- Holds an axle scanner at a set distance from the wheel seat, by way of a plastic nose that runs in the seat's fillet.
- Datum: the scanner's rear face and the axis of an 8 mm rod, 70.6 mm long, that stands on it.
- The rod has grooves 3.2 mm wide and 6.5 mm across, centred 16.6, 36.6 and 56.6 mm from the datum.
- A knurled M3 thumb screw, 6 mm long, locks the spacer in any of them by hand.
- The nose is a separate piece with a plug 8.16 mm thick and 8 mm long. Its shoulder must stand 78.6 mm from the datum in the first position.
- The shaft's surface passes 9.3 mm from the rod's axis.
- Push: up to 30 N along the rod. Wet.
- 50 a year.

A sleeve over the grooved rod gives three fixed lengths without measuring. It's turned and reamed from 6061 bar, and the screw's thread is tapped in a jig.

The bore is 8.1 mm, a sliding fit on the rod and a press fit for the nose's plug. At 66 mm long, the sleeve begins 12.6 mm from the scanner in the first position, and the plug then stops on the rod's end. In the third position 18 mm of rod is still inside. That is the least guided setting.

The body is 11 mm across. Only the first 8 mm swell to a 16 mm collar, which gives the M3 thread nearly 4 mm of metal instead of 1.5 mm. The collar clears the shaft by 1.3 mm. A 45 degree cone leads back to the body. The screw sits in the middle of the collar, 4 mm from its end, and meets the groove there.

CAD program (CadQuery, mm):

```python
"""Distance spacer.

The collar's end lies on z = 0, which is 12.6 mm from the scanner's rear face in the first position. z runs along the rod's axis toward the nose.
"""

import cadquery as cq

LEAD_IN = 0.3
SMALL_SCREW = 3
EDGE_BREAK = 0.5
KIT_SPACER_D, KIT_SPACER_L, KIT_COLLAR_D, KIT_COLLAR_L = 11, 66, 16, 8
KIT_BORE = 8.1


def half_section(points):
    """The section of a turned piece from its (radius, z) corners."""
    return cq.Workplane("XZ").polyline(points).close()


def spacer_blank():
    inside, r, collar = KIT_BORE / 2, KIT_SPACER_D / 2, KIT_COLLAR_D / 2
    corners = [(inside, LEAD_IN), (inside + LEAD_IN, 0), (collar - EDGE_BREAK, 0), (collar, EDGE_BREAK), (collar, KIT_COLLAR_L), (r, KIT_COLLAR_L + collar - r),
               (r, KIT_SPACER_L), (inside + LEAD_IN, KIT_SPACER_L), (inside, KIT_SPACER_L - LEAD_IN)]
    return half_section(corners).revolve(360, (0, 0, 0), (0, 1, 0))


bore = (
    cq.Workplane("YZ", origin=(0, 0, KIT_COLLAR_L / 2))
    .circle(SMALL_SCREW / 2)
    .extrude(KIT_COLLAR_D / 2)
)
sleeve = spacer_blank().cut(bore)

result = sleeve
```
